At the end of each leg of a pallet stacker, a pair of load rollers rocks about a cross pin 40 mm above the floor. Design that pin. Measure along it from the leg's centreline.

- Leg: two cheeks 12 thick, centred at ±54, outer faces at ±60, bored 20. Each has an M6 tapped hole from below that meets the bore at mid-thickness.
- Rocker: two plates with bronze bushes, 20 bore and 10 long, centred at ±42.2. They swing ±6° on the pin.
- Load: 8 kN upwards, half through each bush.
- The pin must neither turn in the cheeks nor creep out, and nothing may project beyond them, because the ribs inside the lowered fork pass 4 mm from their outer faces.
- It must come out sideways for a roller change, after years of floor dirt and damp.
- 400 a year.

Each bush presses 4 kN at 11.8 mm from the middle of its cheek. The pin therefore bends with 47 N m, which is 61 MPa on its 19.95 mm diameter. C45 bar takes that without heat treatment. The bushes see 4,000 / (20 x 10) = 20 MPa, moderate for bronze that only rocks.

The pin is turned, 120 long, exactly the width over the cheeks. A groove 6.4 wide and 18 in diameter lies at ±54, where an M6 set screw from below presses on its floor. The groove's sides stop the pin from creeping out, and friction stops it from turning. The grooves sit inside the cheeks, outside the stretch with the full bending moment.

Zinc plating of 8 µm keeps rust from locking the pin in. It brings the diameter to about 19.97, which still slides in the 20 mm bores. Chamfers of 1 mm lead it through cheeks and bushes.

The part in CadQuery (millimetres):

```python
"""Bogie pin."""

import cadquery as cq

LEG_W = 120
CHEEK_T = 12


def mirrored(points):
    """Corners of one half, and their mirror images across the u axis."""
    return points + [(u, -v) for u, v in reversed(points)]


PIN_END = LEG_W / 2
PIN_SEAT = (LEG_W - CHEEK_T) / 2
SEAT_W = 6.4
BOGIE_PIN = mirrored([(0, PIN_END), (9, PIN_END), (9.975, PIN_END - 1), (9.975, PIN_SEAT + SEAT_W / 2), (9, PIN_SEAT + SEAT_W / 2), (9, PIN_SEAT - SEAT_W / 2),
    (9.975, PIN_SEAT - SEAT_W / 2)])

pin = cq.Workplane("XZ").polyline(BOGIE_PIN).close().revolve(360, (0, 0, 0), (0, 1, 0))

result = pin
```
